Close the underside of a small RC servo and hold its circuit board. Heights are from the servo's underside, x and y from its middle. The case above is 40.3 x 20.2 mm with 1.3 mm corners; it rests on this part at 4.1 mm and has a spigot 0.5 mm deep, 0.95 mm inside the outline, left out of a 4.3 mm square at each corner. Four 2 mm screws at x ±7.9, y ±17.95 clamp it from below, and their heads, 3.4 x 1.1 mm, may not stand out. The board is 18.2 mm wide and 0.8 thick, runs from y -3 to 17.3, and has its underside at 2.65. It is cut out round the motor, and its two corners at +y are cut away beyond x ±5.7 and y 15.75. A 15 mm motor at y -8.5 ends at 1.1. A rubber neck 5.8 mm wide and 3.4 high, centred at 4.2, leaves through the end at +y; it needs a wall 1.7 mm thick and squeezing to 3.0. Tracks are dusty, -20 to +60 °C. 30,000 a year.

Every hollow here opens straight up or down, so a two-plate mould parted at the rim makes it without slides. I use PA6-GF30 for stiffness under the screw heads, with 0.5 degrees of draft on the outside and on the inner face of the rim. All other upright faces, up to 2.7 mm high in the screw holes, are drawn straight; they need the same 0.5 degrees before the mould is cut, which moves them by 0.024 mm at most.

The rim is 0.85 mm thick, which leaves the spigot 0.1 mm of play a side. The floor is 1.0 mm, sunk by 0.2 under the motor, so the can clears it by 0.3 mm. Corner notches 1.4 mm deep hide the 1.1 mm screw heads, and full-height bosses above them carry the clamping load straight to the rim.

Lower steps beside the two bosses at the lead's end and two side ledges end at 2.65 mm and carry the board. Under the rubber neck the wall thickens to 1.7 mm. A notch there, open at the rim, forms the lower half of the 3.0 mm opening that squeezes the rubber neck. The outer bottom edge has a 0.7 mm bevel.

The part in build123d (millimetres):

```python
"""Bottom cover."""

from build123d import *

BODY_L = 40.3
BODY_W = 20.2
CORNER_R = 1.3
Z_LOWER_SEAM = 4.1
DRAFT = 0.5
RIM_WALL = 0.85
FLOOR_WALL = 1.0
CORNER_PAD = 4.2  # side of the square that each screw takes up
NOTCH_H, FOOT_BEVEL = 1.4, 0.7
SCREW_INSET = 2.2
SCREW_X, SCREW_Y = BODY_W / 2 - SCREW_INSET, BODY_L / 2 - SCREW_INSET
SCREW_CLEAR = 2.2
BAND_WALL, SPIGOT_H = 1.7, 0.5
Z_BAND_FOOT = Z_LOWER_SEAM - SPIGOT_H
STAGES = [
    dict(module=0.3, pinion=10, wheel=50, face=0.8, shift=0.4, backlash=0.06),  # motor to first gear
    dict(module=0.3, pinion=11, wheel=49, face=1.2, shift=0.4, backlash=0.05),  # first to second
    dict(module=0.3, pinion=15, wheel=45, face=1.9, shift=0.3, backlash=0.04),  # second to third
    dict(module=0.5, pinion=11, wheel=31, face=3.2, shift=0.4, backlash=0.06),  # third to output
]
CENTRES = [s["module"] * (s["pinion"] + s["wheel"]) / 2 for s in STAGES]
Y_OUTPUT = 11
Y_CENTRE_PIN = Y_OUTPUT - CENTRES[3]
Y_MOTOR = Y_CENTRE_PIN - CENTRES[0]  # the second gear turns over the motor, on the same axis
MOTOR_D = 15
MOTOR_RECESS = 0.2
BOARD_T = 0.8
BOARD_GAP = 0.2
BOARD_PLAY = 0.15
Z_BOARD = Z_BAND_FOOT - BOARD_PLAY - BOARD_T
Y_BOARD_START = -3
LEDGE_W, LEDGE_L = 1.2, 1.6
CORE_D = 1.5  # 22 AWG
Z_LEAD = Z_BOARD + BOARD_T + CORE_D / 2
GROMMET_NECK_W = 5.8
GROMMET_NOTCH_H = 3
ON_BASE = (Align.CENTER, Align.CENTER, Align.MIN)
HANGING = (Align.CENTER, Align.CENTER, Align.MAX)


def case_outline(inset=0.0, longer=0.0):
    with BuildSketch() as outline:
        RectangleRounded(BODY_W - 2 * inset, BODY_L + longer - 2 * inset, max(CORNER_R - inset, 0.4))
    return outline.sketch


def corner_pads(side=CORNER_PAD):
    """The four squares that the case screws take up, each rounded about its screw and running out past the case."""
    with BuildSketch() as pads:
        with GridLocations(BODY_W, BODY_L, 2, 2):
            RectangleRounded(2 * side, 2 * side, side - SCREW_INSET)
    return pads.sketch


def screw_places():
    return GridLocations(2 * SCREW_X, 2 * SCREW_Y, 2, 2)


with BuildPart() as tray:  # the hollow
    with BuildSketch(Plane.XY.offset(Z_LOWER_SEAM)):
        add(case_outline(RIM_WALL))
    extrude(amount=FLOOR_WALL - Z_LOWER_SEAM, taper=DRAFT)
    chamfer(tray.edges().group_by(Axis.Z)[0], FOOT_BEVEL / 2)
    # Corner bosses; their lower steps and two side ledges carry the board
    with BuildSketch():
        add(corner_pads())
    extrude(amount=Z_LOWER_SEAM, mode=Mode.SUBTRACT)
    with BuildSketch():
        add(corner_pads(CORNER_PAD + FLOOR_WALL))
        with Locations((0, Y_BOARD_START + LEDGE_L / 2)):
            with GridLocations(BODY_W, 0, 2, 1):
                Rectangle(2 * (RIM_WALL + LEDGE_W), LEDGE_L)
    extrude(amount=Z_BOARD, mode=Mode.SUBTRACT)
    # Saddle under the grommet's neck
    with Locations((0, BODY_L / 2, 0)):
        Box(GROMMET_NECK_W, 2 * BAND_WALL, Z_LEAD - GROMMET_NOTCH_H / 2, align=ON_BASE, mode=Mode.SUBTRACT)
    with Locations((0, Y_MOTOR, FLOOR_WALL)):
        Cylinder(MOTOR_D / 2 + BOARD_GAP, MOTOR_RECESS, align=HANGING)
with BuildPart() as cover:
    with BuildSketch(Plane.XY.offset(Z_LOWER_SEAM)):
        add(case_outline())
    extrude(amount=-Z_LOWER_SEAM, taper=DRAFT)
    chamfer(cover.edges().group_by(Axis.Z)[0], FOOT_BEVEL)
    with BuildSketch():
        add(corner_pads())
    extrude(amount=NOTCH_H, mode=Mode.SUBTRACT)
    add(tray.part, mode=Mode.SUBTRACT)
    with screw_places():
        Cylinder(SCREW_CLEAR / 2, Z_LOWER_SEAM, align=ON_BASE, mode=Mode.SUBTRACT)
    with Locations((0, BODY_L / 2, Z_LEAD)):
        Box(GROMMET_NECK_W, 2 * BAND_WALL, GROMMET_NOTCH_H, mode=Mode.SUBTRACT)

result = cover.part
```
